Design the tray behind a pressable display key in a children's toy. It holds the display, works a switch and brings a child's 70 N push safely to the circuit board. Sizes in mm; x/y from the key's middle, depth from the face's outer plane.

- Cap, in front, moving with it: flange back 6.4 deep, 28.7×31.7, centred on 0/1.5, with four notches 3.2×1.3 at ±11.5/16.8 and ±11.5/−13.8. The flange is 1 thick and rests on a collar 28.4 square.
- Display: 26.2×29.2×1.5, centred on 0/1.5, front 6.7 deep. Its flex leaves backwards at 0/8, about 7 wide.
- Switch at 0/0: body 6×6, its stem's end 9.2 deep with the key out. It closes after 0.6.
- Board: front 13.8 deep. The key's travel is 1.
- A press at any edge must still close the switch, and the push must not pass through glass or switch.
- 100,000 a year.

The push has to get round the glass, so the tray's rim takes it from the cap and ribs lead it to legs on the board. The part is injection moulded in polycarbonate, with 1.1 mm walls and a 1 mm floor that rests on the switch's stem.

Two ribs run each way under the floor, 4.5 mm off centre and 2.6 mm high in the middle. They pass outside the switch's body. A leg stands at each crossing and ends 12.8 mm deep, so it lands after 1 mm of travel. The tips are 1.65 mm across; a 70 N push at the key's corner can lever about 97 N onto one leg, or 45 MPa.

The ribs have 1° of draft a side, which takes them from 1.1 mm thick at the floor to 1.0 mm at their highest edge. With parallel sides, up to 2.6 mm high, they would drag in the mould.

The legs stay close to the switch for a reason. A key pressed at its edge hinges on the far side of the collar, 14.2 mm out, and the switch still moves 14.2 / 18.7 = 0.76 mm.

The display has 0.15 mm of play a side. A 7.4 × 1.8 mm slot lets its flex through, and four lugs on the rim locate the cap.

The part in build123d (millimetres):

```python
"""Eye carrier."""

from math import radians, tan
from build123d import *

DRAFT = 0.6
KEY_STROKE = 1
COLLAR_DEPTH = 5.4
FLANGE = 1
EYE_DISPLAY = (26.2, 29.2)
DISPLAY_T = 1.5
EYE_SHIFT = (0, 1.5)
DISPLAY_PLAY, DISPLAY_GAP, CARRIER_WALL, CARRIER_FLOOR = 0.15, 0.3, 1.1, 1
DISPLAY_BACK = COLLAR_DEPTH + FLANGE + DISPLAY_GAP + DISPLAY_T
CARRIER_BACK = DISPLAY_BACK + CARRIER_FLOOR
CARRIER_RIB, CARRIER_RIB_HIGH, CARRIER_RIB_LOW, LUG_X, LUG_LENGTH = 1.1, 2.6, 0.8, 11.5, 3
EYE_RIBS = (4.5, 4.5)
EYE_LEGS = [(a * EYE_RIBS[0], b * EYE_RIBS[1]) for a in (-1, 1) for b in (-1, 1)]
EYE_TAIL = (0, 8)
TAIL_SLOT = (7.4, 1.8)
SWITCH_HEIGHT = 4.6
FACE_BOARD_DEPTH = CARRIER_BACK + SWITCH_HEIGHT


def rounded(size, grow=0.0):
    """A rounded rectangle (width, height, radius), grown on every side."""
    with BuildSketch() as outline:
        RectangleRounded(size[0] + 2 * grow, size[1] + 2 * grow, size[2] + grow)
    return outline.sketch


def peg(diameter, start, end, draft=DRAFT):
    """A round boss or cored hole along z: so wide at its start, and narrower toward its end."""
    plane = Plane((0, 0, start), z_dir=(0, 0, 1 if end > start else -1))
    return Solid.make_cone(diameter / 2, diameter / 2 - abs(end - start) * tan(radians(draft)), abs(end - start), plane)


def tray(display, shift, grow=0.0):
    """The outline that a cap's flange and its carrier share, round the display."""
    wall = DISPLAY_PLAY + CARRIER_WALL
    return Pos(*shift) * rounded((display[0] + 2 * wall, display[1] + 2 * wall, wall + 0.2), grow)


def lugs(display, shift, grow=0.0):
    """Four lugs on the carrier's rim, which locate the cap by notches in its flange."""
    with BuildSketch() as outline:
        with Locations(shift), GridLocations(2 * LUG_X, display[1] + 2 * DISPLAY_PLAY + CARRIER_WALL, 2, 2):
            Rectangle(LUG_LENGTH + 2 * grow, CARRIER_WALL + 2 * grow)
    return outline.sketch


def tail_slot(tail, grow=0.0):
    """The way for a display's flex, lying across the line to its key's middle."""
    return Pos(*tail) * Rot(0, 0, 90 if tail[0] else 0) * rounded((*TAIL_SLOT, 0.6), grow)


display = EYE_DISPLAY
shift = EYE_SHIFT
tail = EYE_TAIL
ribs = EYE_RIBS
legs = EYE_LEGS

rim, deep, shallow = -COLLAR_DEPTH - FLANGE, -CARRIER_BACK - CARRIER_RIB_HIGH, -CARRIER_BACK - CARRIER_RIB_LOW
with BuildPart() as carrier:
    extrude(Plane.XY.offset(-CARRIER_BACK) * tray(display, shift), CARRIER_BACK - COLLAR_DEPTH - 0.2, taper=DRAFT)
    extrude(Plane.XY.offset(-DISPLAY_BACK) * tray(display, shift, -CARRIER_WALL), DISPLAY_BACK - COLLAR_DEPTH, taper=-DRAFT, mode=Mode.SUBTRACT)
    extrude(Plane.XY.offset(rim) * (tray(display, shift, 1) - lugs(display, shift)), FLANGE, mode=Mode.SUBTRACT)
    extrude(Plane.XY.offset(-CARRIER_BACK) * tail_slot(tail), CARRIER_FLOOR, mode=Mode.SUBTRACT)

    for along, plane in enumerate((Plane.XZ, Plane.YZ)):
        start, end = [shift[along] + side * (display[along] / 2 + CARRIER_WALL) for side in (-1, 1)]
        knee = ribs[along] + 1.2
        for side in (-1, 1):
            with BuildPart():
                with BuildSketch(plane.offset(side * ribs[1 - along])):
                    Polygon((start, -CARRIER_BACK), (start, shallow), (-knee, deep), (knee, deep), (end, shallow), (end, -CARRIER_BACK), align=None)
                extrude(amount=CARRIER_RIB, both=True)
                with BuildSketch(Plane.XY.offset(-CARRIER_BACK)):
                    with Locations(Rot(0, 0, 90 * along) * Pos(shift[along], -side * ribs[1 - along])):
                        Rectangle(end - start, CARRIER_RIB)
                extrude(amount=-CARRIER_RIB_HIGH, taper=1, mode=Mode.INTERSECT)  # trims the rib to its thickness, with draft
    with Locations(legs):
        add(peg(1.9, -CARRIER_BACK, KEY_STROKE - FACE_BOARD_DEPTH, 2))

result = carrier.part
```
